The turning frame of a palletizing robot stands on this piece, between slewing ring and waist reducer. Positions are from the waist axis, x forward, angles from x.
- Below: a ring spacer with 16 M12 screws on 240 mm, first at 11.25°, put in from above; its 205 mm pilot rises 6 mm.
- Above: a reducer with 300 mm flange, eight M12 on 275 mm, first at 0°, and a 205 mm pilot 15 mm deep.
- Two 15 mm walls stand on it, inner faces at y ±170, from x -385 to 160, each open from -307 to -148 for a motor.
- A wedge-shaped stop lug passes through at 105°: 12.3 mm wide at radius 197, 40.2 at 255. It takes 150 kN in a crash.
- M12 × 1 switches at radius 226, 94.3° and 115.7°; an 8 mm setting pin at radius 215, 87°.
- A 123.5 mm brake at x -388, level with this piece, leaves rearward. Its plate lies on top, held by two M6 screws that come through from below at x -335, y ±105.
- A belt guard underneath hangs on the same two screws and on two more M6, threaded into this piece at x -245, y ±165.
- Two cable clips with M4 screws sit on the right edge, at x -110 and -250, 8 mm above the underside.
- Tilting moment 5 kN m.
- 200 a year.

Two pilots meet in one hole: 6 mm from below and 15 from above. That needs 21 mm, so I make it 24 mm thick, from 25 mm plate in S235, which welds well, and bore it 205 right through.

The reducer's flange covers the ring's screws, so their heads sink 13 mm. At 5 kN m the worst of them carries 4 × 5,000 / (16 × 0.24) = 5.2 kN, which is little for an M12. The reducer's own eight screws have threads through the full plate.

The outline is laser-cut. It runs 12 mm past the walls' outer faces to leave room for a fillet weld. An ear on the left reaches y 246 and carries the lug's slot, both switches and the setting pin. The slot's rear flank runs on past the lug to the ear's edge. If the slot ended with the lug, it would break through that edge at a slant and leave a tongue 18 mm long that thins from 5 mm to nothing, and the laser would burn it. The rear edge is notched to x -300, so the brake can be drawn out.

Welding warps the plate. The spacer's seat below and the reducer's seat above are therefore milled, 0.5 mm off each, and the bore and screw holes are cut, in the finished frame.

CAD program (CadQuery, mm):

```python
"""Deck."""

import math
import cadquery as cq


def polar(radius, angle):
    return radius * math.cos(math.radians(angle)), radius * math.sin(math.radians(angle))


def tan(angle):
    return math.tan(math.radians(angle))


PITCH = {4: 0.7}
CLEAR = {6: 6.6, 12: 13.5}
COUNTERBORE = {12: 19.5}
LEAD_IN = 0.5
WAIST_RANGE = [-165, 165]
SMALL_BUFFER_H = 25
SEAM_GAP = 0.1
RING_HOLES, RING_INNER_PCD = 16, 240
DECK_T = 24
CYCLO_PCD, CYCLO_PILOT, CYCLO_SCREWS = 275, 205, 8
STOP_R = 226
STOP_ANGLE = -75
STOP_POST = 30
WAIST_OVERTRAVEL, WAIST_BUFFER_GAP = 0.5, 1.5  # degrees past the range: limit switch, buffers
LUG_ANGLE = STOP_ANGLE + 180
LUG_L = 58
WAIST_ZERO, WAIST_ZERO_D = polar(215, 87), 8  # a setting pin goes through deck and base plate when the waist stands at zero
WALL_Y, WALL_T = 170, 15
DECK_REAR = -385
DECK_HALF = WALL_Y + WALL_T + 12
DECK_CLIPS, DECK_CLIP_Z = {"deck 1": -110, "deck 2": -250}, 8
BRAKE_PLATE_SCREW = (-335, 105)
BELT_GUARD_SCREW = (-245, 165)
WAIST_SWITCH_ANGLE = 180 - WAIST_RANGE[1] - WAIST_OVERTRAVEL - math.degrees(math.asin(STOP_POST / 2 / STOP_R))
WAIST_SWITCH_POINTS = [polar(STOP_R, LUG_ANGLE + side * WAIST_SWITCH_ANGLE) for side in (-1, 1)]


def mirrored(point):
    return [(point[0], i * point[1]) for i in (-1, 1)]


def lug_section(play=0, beyond=0):
    """A wedge, so that each flank meets its buffers squarely."""
    lean = 180 - WAIST_RANGE[1] - WAIST_BUFFER_GAP
    half = [
        (r, r * tan(lean) - (STOP_POST / 2 + SMALL_BUFFER_H) / polar(1, lean)[0] + play)
        for r in (STOP_R - LUG_L / 2 - play, STOP_R + LUG_L / 2 + beyond)
    ]
    return cq.Workplane("XY").polyline(half + [(x, -y) for x, y in reversed(half)]).close()


half = DECK_HALF
deck = (
    cq.Workplane("XY")
    .polyline([
        (166, -half), (166, half), (45, half), (10, 246), (-110, 246), (-140, half),
        (DECK_REAR, half), (DECK_REAR, 85), (-300, 60), (-300, -60), (DECK_REAR, -85), (DECK_REAR, -half),
    ])
    .close()
    .extrude(DECK_T)
    .edges("|Z")
    .fillet(12)
)

# both flanks run out through the ear's edge
lug = lug_section(SEAM_GAP, 10).extrude(DECK_T).rotate((0, 0, 0), (0, 0, 1), LUG_ANGLE)
deck = deck.cut(lug)

deck = (
    deck.faces(">Z")
    .workplane(origin=(0, 0, DECK_T))
    .pushPoints([(0, 0)])
    .cskHole(CYCLO_PILOT, CYCLO_PILOT + 2 * LEAD_IN, 90)
    # the slewing ring's inner screws stand between the reducer's
    .polarArray(RING_INNER_PCD / 2, 180 / RING_HOLES, 360, RING_HOLES)
    .cboreHole(CLEAR[12], COUNTERBORE[12], 13)
    .polarArray(CYCLO_PCD / 2, 0, 360, CYCLO_SCREWS)
    .hole(12)
    .pushPoints(WAIST_SWITCH_POINTS)
    .hole(12)  # M12 x 1
    .pushPoints([WAIST_ZERO])
    .hole(WAIST_ZERO_D)
    .rarray(280, 280, 2, 2)  # for the welding and milling fixtures
    .hole(CLEAR[6])
    .pushPoints(mirrored(BRAKE_PLATE_SCREW))
    .hole(CLEAR[6])
    .pushPoints(mirrored(BELT_GUARD_SCREW))
    .hole(6)
)

# blind M4 threads for the clips, each with its deeper tapping hole
deck = (
    deck.copyWorkplane(cq.Workplane("XZ", origin=(0, -DECK_HALF, 0)))
    .pushPoints([(x, DECK_CLIP_Z) for x in DECK_CLIPS.values()])
    .cboreHole(round(4 - PITCH[4] + 0.01, 1), 4, 10, 10 + 2 * PITCH[4])
)

result = deck
```
